A metal idler on a model tracked vehicle rattles against its nylon track. Each of its rims has a groove 6.2 mm wide with a 45 mm floor, between shoulders 49 mm in diameter. Design the soft band that sits in it, so that the links touch the band before the metal. The links nominally run on a 50 mm circle. At a stalled start they press on each band with about 50 N. It must stay put without glue, so that a worn one can be changed at the bench. 400 a year are needed, and no mould will be paid for.

A band with a rectangular section can be cut from sheet, so no mould is needed: rubber 6 mm thick, laser-cut as a flat ring. The sheet's thickness becomes the band's width and nominally leaves 0.1 mm on each side of the groove. Stock sheet can be several tenths of a millimetre over its nominal thickness, so measure it before cutting and use none above 6.2 mm.

The bore is 43.7 mm against a 45 mm floor. That 3% stretch grips the groove without glue, yet a finger or blunt tool can still lift the band over shoulders 2 mm high.

The outside is cut to 50 mm. That is 0.5 mm above the shoulders even before the stretch, so the links land on rubber. Stretched on to the 45 mm floor, the band measures about 51.2 mm outside: 1.1 mm above the shoulders, and 0.6 mm outside the links' nominal circle. Set the track's tension with the bands on. If a hard pull squeezes the rubber down to the shoulders, the metal shares the load, which limits how far it is crushed.

The model, in CadQuery:

```python
"""Idler tyre."""

import cadquery as cq

IDLER_D = 50
TYRE_THICK = 6
TYRE_WALL = 2.5
TYRE_STRETCH = 1.03

result = (
    cq.Workplane("XY")
    .circle(IDLER_D / 2)
    .circle((IDLER_D / 2 - TYRE_WALL) / TYRE_STRETCH)
    .extrude(TYRE_THICK)
)
```
